A sensor cable, 3.5 mm thick, runs along the inner side of a pallet truck's right fork. It needs a cover that pallets cannot tear off. One per truck, 300 a year.

Lengths are from the face of the fork's heel, heights from the floor with the forks down.

- The fork's side is flat steel from 22 to 70 mm high.
- The cable comes out of the fork through a slot 491 to 546 mm from the heel, runs back at 31 mm height, and leaves through a notch in the heel.
- Two M4 threads are in the fork's side, 10.8 and 480.8 mm from the heel, at 41 mm height.

Pallet blocks slide past and can come within 12 mm of the fork's side. The cable must be replaceable without threading it through a tube.

The cover has one section over its whole length, which suits an extrusion: the die is cheap, and the cable channel needs no milling. 6063-T6 extrudes cleanly and is stiff enough to take rubbing blocks.

The section is 23 mm high and only 7 mm thick, which leaves 5 mm to the nearest block. A channel 5.5 mm deep and 7 mm high faces the fork. The 3.5 mm cable lies in it loosely, behind 1.5 mm of metal, and comes free when the cover is unscrewed.

Above the channel the section is solid for 12.5 mm. The two M4 countersinks sit there, so the screw heads are flush and cannot catch, and the screws stay clear of the cable.

The length is 548 mm. It starts 0.8 mm from the heel and covers the whole slot at the far end. The lower edge is at 24 mm, 2 mm above the fork's own edge, so the steel meets a pallet's bottom board first.

The part in build123d (millimetres):

```python
"""Right wiring cover. x = 0 is the fork's side and z = 0 the floor; the fork points to -y, and its heel's face is at y = -3.18."""

from functools import cache
from build123d import *

CLEAR = {3: 3.4, 4: 4.5, 5: 5.5, 6: 6.6, 8: 9, 10: 11, 12: 13.5}
DUCT_Y, DUCT_Z, DUCT_T = (-4, -552), 31, 7
DUCT_SCREWS = [(-14, 41), (-484, 41)]
ADD = Mode.ADD
X, Y, Z = Vector(1, 0, 0), Vector(0, 1, 0), Vector(0, 0, 1)


def sketch_plane(axis, a):
    if isinstance(axis, Plane):
        return axis.offset(a), axis.z_dir
    return {"x": (Plane.YZ.offset(a), X), "y": (Plane.XZ.offset(-a), Y), "z": (Plane.XY.offset(a), Z)}[axis]


def outline(plane, corners):
    """A polygon; a corner's third number is its radius."""
    if sum(p[0] * q[1] - p[1] * q[0] for p, q in zip(corners, [*corners[1:], corners[0]])) < 0:
        corners = corners[::-1]
    with BuildSketch(plane) as sketch:
        Polygon(*[c[:2] for c in corners], align=None)
        for c in corners:
            if len(c) > 2 and c[2]:
                fillet(sketch.vertices().sort_by_distance((c[0], c[1], 0))[0], c[2])
    return sketch.sketch


def plate(axis, corners, a, b, mode=ADD):
    plane, way = sketch_plane(axis, min(a, b))
    extrude(outline(plane, corners), abs(b - a), dir=way, mode=mode)


def moved(points, u, v):
    return [(p[0] + u, p[1] + v, *p[2:]) for p in points]


def at(x, y, z, way=Z, across=None):
    """A place whose z points along way."""
    way = Vector(way)
    return Plane((x, y, z), x_dir=across or (Y if abs(way.X) > 0.9 else X if abs(way.X) < 1e-6 else Z.cross(way)), z_dir=way).location


def countersink(place, d, depth):
    """For an ISO 10642 head."""
    with Locations(place):
        CounterSinkHole(CLEAR[d] / 2, 1.12 * d, depth, 90)


DUCT = [(0, -7), (0, -3.5), (-5.5, -3.5), (-5.5, 3.5), (0, 3.5), (0, 16), (-DUCT_T, 16), (-DUCT_T, -7)]


@cache
def make_right_wiring_cover():
    with BuildPart() as part:
        plate("y", moved(DUCT, 0, DUCT_Z), *DUCT_Y)
        for screw in DUCT_SCREWS:
            countersink(at(-DUCT_T, *screw, -X), 4, DUCT_T)
    return part.part


result = make_right_wiring_cover()
```
